Needed: the piece that pushes twelve disposable tips off a hand pipette, 3,000 a year. It hangs under a flat cap that moves 6 mm down. Distances are downward from the cap's underside, at rest.

- Cap: slot 6.3 mm wide, opened to 8.7 mm over a length of 8.2 mm at 27 mm either side of the middle. Edges there can be hooked 5.5 mm above the underside.
- Comes off by hand at about 20 N.
- Twelve cones at 9 mm pitch end at 21 mm. They measure 4.75 mm there and widen 0.07 mm per mm up to 6 mm.
- Tip rims, 7 mm across outside, lie at 14.5 mm. Each tip must be pushed at least 3.7 mm.
- A tip holds with 4.5 N of ring friction plus 2.9 N of taper, which lets go within about 0.1 mm.
- Force available for the tips: 30 N × 2.7 − 11 N of springs = 70 N. Must survive 108 N.
- 70% ethanol; autoclave at 121 °C.

Freeing all the tips together would take 12 × 7.4 = 89 N, and only 70 N is available. The pushing face is therefore bowed: it stands 13 mm down in the middle and 0.4 mm less at the end tips. The tapers let go from the middle outward, so the peak is about 12 × 4.5 + 2 × 2.9 = 60 N. The end tips still get 4.1 mm of push.

The slot is 5.85 mm wide at the face and overlaps each tip rim by about 0.57 mm a side. Webs 1.0 to 1.2 mm thick stand between the cones. Without them the two long walls would be tied only at their ends and could spread under load.

Injection moulded PP stands the autoclave and bends without cracking. Four tongues, 8 mm wide and 0.9 mm thick, snap into the cap. Bent 0.3 mm, each presses with about 3 N, and with friction of 0.3 on the 45° barbs the four let go near 20 N.

The model, in CadQuery:

```python
"""Stripper. z runs upward from the middle of the pushing face; the cap's underside is at z = 13."""

import cadquery as cq

CHANNELS, PITCH = 12, 9  # mates: pitch 9 of tip racks and 96-well plates
ROW = [PITCH * (i - (CHANNELS - 1) / 2) for i in range(CHANNELS)]
DRAFT = 0.6
SLEEVE_Z = 27
BOTTOM_H = 6
STRIPPER_Z, STRIPPER_BOW, STRIPPER_W, STRIPPER_SLOT, STRIPPER_DRAFT = 8, 0.5, 8.8, 5.8, 2  # the slot is narrower than a tip's collar
WEB_IN, WEB_T = 2.5, 1.2  # webs tie the stripper's walls between the cones
TONGUES, TONGUE_W, TONGUE_Y, TONGUE_T, BARB, CURB = (-27, 27), 8, 4.3, 0.9, 0.4, 5.5  # the stripper pulls off with 20 N
STRIPPER_H = SLEEVE_Z - BOTTOM_H - STRIPPER_Z


def stripper_room():
    """The cones' pockets, between the webs."""
    webs = (
        cq.Workplane("XY")
        .workplane(offset=WEB_IN)
        .pushPoints([(x + PITCH / 2, 0) for x in ROW[:-1]])
        .rect(WEB_T, STRIPPER_W)
        .extrude(STRIPPER_H - WEB_IN, taper=DRAFT)
    )
    return (
        cq.Workplane("XY")
        .workplane(offset=WEB_IN)
        .slot2D(2 * ROW[-1] + STRIPPER_SLOT, STRIPPER_SLOT)
        .extrude(STRIPPER_H - WEB_IN, taper=-3 * DRAFT)
        .cut(webs)
    )


hook, inner = STRIPPER_H + CURB - 0.05, TONGUE_Y - TONGUE_T

mouth = (
    cq.Workplane("XY")
    .workplane(offset=WEB_IN)
    .slot2D(2 * ROW[-1] + STRIPPER_SLOT, STRIPPER_SLOT)
    .extrude(-WEB_IN, taper=-DRAFT)
)
stripper = (
    cq.Workplane("XY")
    .slot2D(2 * ROW[-1] + STRIPPER_W, STRIPPER_W)
    .extrude(STRIPPER_H, taper=-STRIPPER_DRAFT)
    .cut(stripper_room())
    .cut(mouth)
)

tongue_pair = (
    cq.Workplane("YZ")
    .polyline([
        (inner, STRIPPER_H),
        (TONGUE_Y, STRIPPER_H),
        (TONGUE_Y, hook),
        (TONGUE_Y + BARB, hook + BARB),
        (TONGUE_Y + BARB, hook + 0.7),
        (TONGUE_Y - 0.2, hook + 2),
        (inner + 0.1, hook + 2),
    ])
    .close()
    .extrude(TONGUE_W / 2, both=True)
    .mirror("XZ", union=True)
)
for x in TONGUES:
    stripper = stripper.union(tongue_pair.translate((x, 0, 0)))

# the bowed end meets the middle tips first
bow = (
    cq.Workplane("XZ")
    .moveTo(-55, STRIPPER_BOW)
    .threePointArc((0, 0), (55, STRIPPER_BOW))
    .lineTo(55, -1)
    .lineTo(-55, -1)
    .close()
    .extrude(STRIPPER_W, both=True)
)

result = stripper.cut(bow)
```
